Design the lower half of a powered finger link's split body; an upper half closes on it. The drive axis lies in the split plane, 8.5 mm behind the joint axis. Along it from the joint sit a 9 mm bearing at -6.8 to -4.3 mm, an 11 mm bearing at 5.5 to 8.5 whose 12.5 × 0.8 mm flange takes 200 N both ways, a fixed 14.4 mm ring at 10 to 12, and a 15 mm motor at 15.8 to 38.8. On the joint axis are an 11.2 × 3 mm wheel and, from 1.5 mm below the split, an 8 × 2 mm bearing. The ring is held by two tabs in the split plane, 1 mm thick, with their tips 7.9 mm from the drive axis. A plate on the motor's face, at 14 to 15.8 mm, is held by a key 2.2 mm wide, which lies 5.1 mm behind the drive axis and reaches 7.4 mm below the split. An end cap at 38.9 to 42 mm lets two M1.6 screws through, 5.9 mm to either side of the drive axis.

At 50 mm a fork cheek grips the neighbouring link's 4 mm square shaft end, which stands in a 6.6 mm hole in a nose 13.7 mm wide, and takes 0.5 N m. Six motor wires, 0.4 mm each, and twelve passing ones stay off the palm face. The six end in a plug of 4.5 × 2.5 × 1.8 mm. Keep within 9.5 mm from split to flank. Indoor use, 200 a year.

The half carries bearing seats and a torque socket in thin walls, so it is milled from 7075-T6 bar and hard anodised, with drive bore, joint bearing seat and split face masked. It is 8.5 mm deep.

- **Motor bore:** 15.1 mm, which leaves 0.95 mm of wall at the flank.
- **Thrust:** the flange lies in a groove 0.83 mm wide, so the bearing is held both ways with 0.03 mm of play.
- **Fork:** the cheek is 1.5 mm thick and clears the nose by 0.15 mm. A 6.5 mm boss reaches in through the nose's hole to 3.55 mm from the split, which gives the square a long grip and leaves 0.42 mm at the socket's corners, less at its chamfered end. The socket's sharp corners can't be milled, so it is broached through before the boss is milled round it.
- **Wires:** the six lie two deep in a 0.9 mm bay in the flank. This leaves 0.45 mm to the motor bore. The twelve run in a 2.6 × 2.3 mm duct with two lacing holes, which open on the palm face.

The part in CadQuery (millimetres):

```python
"""Housing base."""

import cadquery as cq
from math import sqrt


class Bearing:
    def __init__(self, bore, outside, width, flange_d=0, flange_w=0):
        self.bore, self.outside, self.width = bore, outside, width
        self.flange_d, self.flange_w = flange_d, flange_w


SPACING = 50
HALF_WIDTH = 8.5
DEPTH = 17.5
OVERHANG = 7.5
LOBE_R = 6.5
BACK_R, BACK_START, CORNER_R = 30, 2, 2
CHEEK, CHEEK_PLAY = 1.5, 0.15
NOSE_HALF = HALF_WIDTH - CHEEK - CHEEK_PLAY
NOSE_STEP_X = OVERHANG + CHEEK_PLAY  # the next module's cheeks swing clear of the step, and stop on it with their back corners
FORK_X = 42
BOSS_D = 6.5
BOSS_TOP = 3.55  # the bosses meet the inner rings of the module before, so the cheeks run free
SQUARE = 4
GAP = 0.1  # between what moves and what stands
PLAY = 0.03  # sliding fits
LEAD_IN = 0.3
SMALL_R = 0.6  # the smallest radius of a milled corner
OUTPUT_BEARING = Bearing(5, 8, 2)  # MR85
NOSE_BEARING = Bearing(4, 9, 2.5, 10.3, 0.6)  # F684, floats
THRUST_BEARING = Bearing(5, 11, 3, 12.5, 0.8)  # F685, takes the worm's thrust both ways
WORM_MODULE = 0.5
WORM_PITCH_D = 7
WHEEL_TEETH = 20
WHEEL_PITCH_R = WORM_MODULE * WHEEL_TEETH / 2
WHEEL_W = 3
CENTRES = WHEEL_PITCH_R + WORM_PITCH_D / 2
JOURNAL_END = WHEEL_W / 2 + OUTPUT_BEARING.width
RING_D = 14.4
RING_W = 2
TAB_W, TAB_TIP = 1, 7.9
MOTOR_D = 15
PLATE_T = 1.8
KEY_Y, KEY_W, KEY_TIP = -5.1, 2.2, 7.4  # the plate's key, from the motor's axis
SADDLE_D = MOTOR_D + GAP  # the motor floats in heat-conducting paste, so that its shaft can line up with the drive
CAP_L = 3.1
CAP_HOLE_Y = 5.9
NOSE_WALL_X = -7
THRUST_X = 5.5
RING_X = 10
MOTOR_X = 15.8
SHOULDER_X = THRUST_X - GAP
COLLAR_X = THRUST_X + THRUST_BEARING.width
GROOVE_X = COLLAR_X - THRUST_BEARING.flange_w - PLAY / 2
SADDLE_X = MOTOR_X - PLATE_T
CAP_X = FORK_X - CAP_L
GROOVE_D, GROOVE_W = THRUST_BEARING.flange_d + GAP, THRUST_BEARING.flange_w + PLAY
LAND_D, LAND_X = 12.8, RING_X - 0.3
NOSE_SLOT_L, NOSE_SLOT_DEPTH = 11, 5.3  # a milled slot for the F684's flange
WHEEL_ROOM_D, WHEEL_ROOM_DEPTH = 11.5, 1.8
SEAT_DEPTH = JOURNAL_END + PLAY / 2
SHAFT_HOLE_D = BOSS_D + GAP
NOTCH_END, NOTCH_DEPTH = TAB_TIP + GAP, (TAB_W + GAP) / 2
GROOVE_MOUTHS = [(GROOVE_X + GROOVE_W / 2, side * (THRUST_BEARING.outside + GAP) / 2 - CENTRES) for side in (-1, 1)]
KEYWAY_ENDS, KEYWAY_W, KEYWAY_DEPTH = (12.8, 21.4), KEY_W + 2 * GAP, KEY_TIP + 2 * GAP  # the motor slides along it into mesh
THREAD = 1.6
PITCH = 0.35
BACK_ROW_Y = -14.9
PALM_SCREW = (6.85, -1.35)
HOUSING_SCREWS = [(-2.3, BACK_ROW_Y), (3.7, BACK_ROW_Y), PALM_SCREW]
FORK_SCREWS = [(CAP_X + CAP_L / 2, side * CAP_HOLE_Y - CENTRES) for side in (-1, 1)]
TAP_DEPTH, CORE_DEPTH = 4.6, 5.6
DOWEL_AT = (0.7, BACK_ROW_Y)
DOWEL_D = 2
DOWEL_DEPTH = 4
WAY_R = 1.2
EXIT_ENDS, EXIT_SIDES = (36.8, 41.2), (-12.7, -9.9)  # passes the plug
BAY_ENDS, BAY_SIDES, BAY_DEPTH = (22.2, 38.7), (-16.7, -11), 0.9
BERTH_SIDES, BERTH_DEPTH = (BAY_SIDES[0], -13.9), 2.2  # takes the plug and its mate
DUCT_ENDS, DUCT_SIDES, DUCT_DEPTH, DUCT_R = (13.5, 33.5), (-3.4, -0.8), 2.3, 6
LACING_X, LACING_Z, LACING_D = (15, 32), -6.9, 1.25


def link_outline():
    """The link seen along its joint axes; both ends are alike."""
    corner_x = CORNER_R - OVERHANG
    back_y = BACK_R - DEPTH
    corner_y = back_y - sqrt((BACK_R - CORNER_R) ** 2 - (BACK_START - corner_x) ** 2)
    reach = BACK_R / (BACK_R - CORNER_R)
    blend_x = BACK_START + (corner_x - BACK_START) * reach
    blend_y = back_y + (corner_y - back_y) * reach
    return (
        cq.Workplane("XY")
        .moveTo(-LOBE_R, 0)
        .lineTo(-OVERHANG, 0)
        .lineTo(-OVERHANG, corner_y)
        .tangentArcPoint((blend_x, blend_y), relative=False)
        .tangentArcPoint((BACK_START, -DEPTH), relative=False)
        .lineTo(SPACING - BACK_START, -DEPTH)
        .tangentArcPoint((SPACING - blend_x, blend_y), relative=False)
        .tangentArcPoint((SPACING + OVERHANG, corner_y), relative=False)
        .lineTo(SPACING + OVERHANG, 0)
        .lineTo(SPACING + LOBE_R, 0)
        .threePointArc((SPACING, LOBE_R), (SPACING - LOBE_R, 0))
        .lineTo(LOBE_R, 0)
        .threePointArc((0, LOBE_R), (-LOBE_R, 0))
        .close()
    )


def half_shell(dowel_hole):
    """What base and cover share, below the split face at z = 0."""
    bores = [(NOSE_BEARING.outside, NOSE_WALL_X, SHOULDER_X), (THRUST_BEARING.outside, SHOULDER_X, LAND_X), (GROOVE_D, GROOVE_X, GROOVE_X + GROOVE_W),
             (LAND_D, LAND_X, SADDLE_X), (RING_D, RING_X, RING_X + RING_W), (SADDLE_D, SADDLE_X, FORK_X)]
    seat_r, hole_r = OUTPUT_BEARING.outside / 2, SHAFT_HOLE_D / 2
    nose_room = cq.Workplane("XY", origin=(NOSE_STEP_X - SPACING, 0, -NOSE_HALF - HALF_WIDTH)).box(
        SPACING, SPACING, HALF_WIDTH, centered=(False, True, False))
    fork_room = cq.Workplane("XY", origin=(FORK_X, 0, CHEEK - HALF_WIDTH)).box(
        SPACING, SPACING, HALF_WIDTH, centered=(False, True, False))
    shell = link_outline().extrude(-HALF_WIDTH).cut(nose_room).cut(fork_room)

    # Boss and socket
    boss = (
        cq.Workplane("XY", origin=(SPACING, 0, -HALF_WIDTH))
        .circle(BOSS_D / 2)
        .extrude(HALF_WIDTH - BOSS_TOP)
        .faces(">Z")
        .chamfer(LEAD_IN)
    )
    socket = cq.Workplane("XY", origin=(SPACING, 0, -BOSS_TOP)).rect(SQUARE, SQUARE).extrude(-HALF_WIDTH)
    socket_mouth = cq.Solid.makeCone(SQUARE / 2 - LEAD_IN, SQUARE / 2 + LEAD_IN, 2 * LEAD_IN,
                                     pnt=cq.Vector(SPACING, 0, -BOSS_TOP - 2 * LEAD_IN))
    shell = shell.union(boss).cut(socket).cut(cq.Workplane(obj=socket_mouth))

    # Line bore for worm, eccentric stage and motor
    for d, start, end in bores:
        shell = shell.cut(cq.Workplane("YZ", origin=(start, -CENTRES, 0)).circle(d / 2).extrude(end - start))
    nose_slot = (
        cq.Workplane("XY", origin=(NOSE_WALL_X + SMALL_R, -CENTRES, 0))
        .slot2D(NOSE_SLOT_L, 2 * SMALL_R, 90)
        .extrude(-NOSE_SLOT_DEPTH)
    )
    notch = (
        cq.Workplane("XY", origin=(RING_X + RING_W / 2, -CENTRES, 0))
        .rect(RING_W, 2 * NOTCH_END)
        .extrude(-NOTCH_DEPTH)
        .edges("|Z")
        .fillet(SMALL_R)
    )
    shell = shell.cut(nose_slot).cut(notch)

    # Lead-ins for the thrust bearing's flange
    mouth_r = GROOVE_W / 2 + LEAD_IN
    for x, y in GROOVE_MOUTHS:
        shell = shell.cut(cq.Workplane(obj=cq.Solid.makeCone(0, mouth_r, mouth_r, pnt=cq.Vector(x, y, -mouth_r))))

    # Wheel room, bearing seat and the hole that takes the next module's boss
    joint = (
        cq.Workplane("XZ")
        .polyline([(0, 0), (WHEEL_ROOM_D / 2, 0), (WHEEL_ROOM_D / 2, -WHEEL_ROOM_DEPTH), (seat_r + LEAD_IN, -WHEEL_ROOM_DEPTH), (seat_r, -WHEEL_ROOM_DEPTH - LEAD_IN),
                   (seat_r, -SEAT_DEPTH), (hole_r, -SEAT_DEPTH), (hole_r, LEAD_IN - NOSE_HALF), (hole_r + LEAD_IN, -NOSE_HALF), (0, -NOSE_HALF)])
        .close()
        .revolve(360, (0, 0, 0), (0, 1, 0))
    )
    return (
        shell.cut(joint)
        .copyWorkplane(cq.Workplane("XY"))
        .pushPoints([DOWEL_AT])
        .cskHole(dowel_hole, DOWEL_D + 2 * LEAD_IN, 90, DOWEL_DEPTH)
    )


def cable_way(ends, sides, depth):
    return (
        cq.Workplane("XY", origin=(ends[0], sides[0], -HALF_WIDTH))
        .box(ends[1] - ends[0], sides[1] - sides[0], depth, centered=False)
        .edges("|Z")
        .fillet(WAY_R)
    )


base = (
    half_shell(DOWEL_D)
    .copyWorkplane(cq.Workplane("XY"))
    .pushPoints(HOUSING_SCREWS)
    .hole(THREAD, TAP_DEPTH)
    .copyWorkplane(cq.Workplane("XY"))
    .pushPoints(HOUSING_SCREWS)
    .hole(THREAD - PITCH, CORE_DEPTH)
    .copyWorkplane(cq.Workplane("XY"))
    .pushPoints(FORK_SCREWS)
    .hole(THREAD, HALF_WIDTH)
)
keyway = (
    cq.Workplane("XY", origin=(sum(KEYWAY_ENDS) / 2, KEY_Y - CENTRES, 0))
    .slot2D(KEYWAY_ENDS[1] - KEYWAY_ENDS[0], KEYWAY_W)
    .extrude(-KEYWAY_DEPTH)
)
base = base.cut(keyway)

# Exit, bay and berth for the motor's lead
for ends, sides, depth in ((EXIT_ENDS, EXIT_SIDES, HALF_WIDTH), (BAY_ENDS, BAY_SIDES, BAY_DEPTH), (BAY_ENDS, BERTH_SIDES, BERTH_DEPTH)):
    base = base.cut(cable_way(ends, sides, depth))

# Duct for the outer modules' leads, and its lacing holes
duct = (
    cq.Workplane("XZ", origin=(sum(DUCT_ENDS) / 2, DUCT_SIDES[1], DUCT_DEPTH - HALF_WIDTH - DUCT_R))
    .slot2D(DUCT_ENDS[1] - DUCT_ENDS[0] + 2 * DUCT_R, 2 * DUCT_R)
    .extrude(DUCT_SIDES[1] - DUCT_SIDES[0])
)
lacing = (
    cq.Workplane("XZ")
    .pushPoints([(x, LACING_Z) for x in LACING_X])
    .circle(LACING_D / 2)
    .extrude(-DUCT_SIDES[1])
)

result = base.cut(duct).cut(lacing)
```
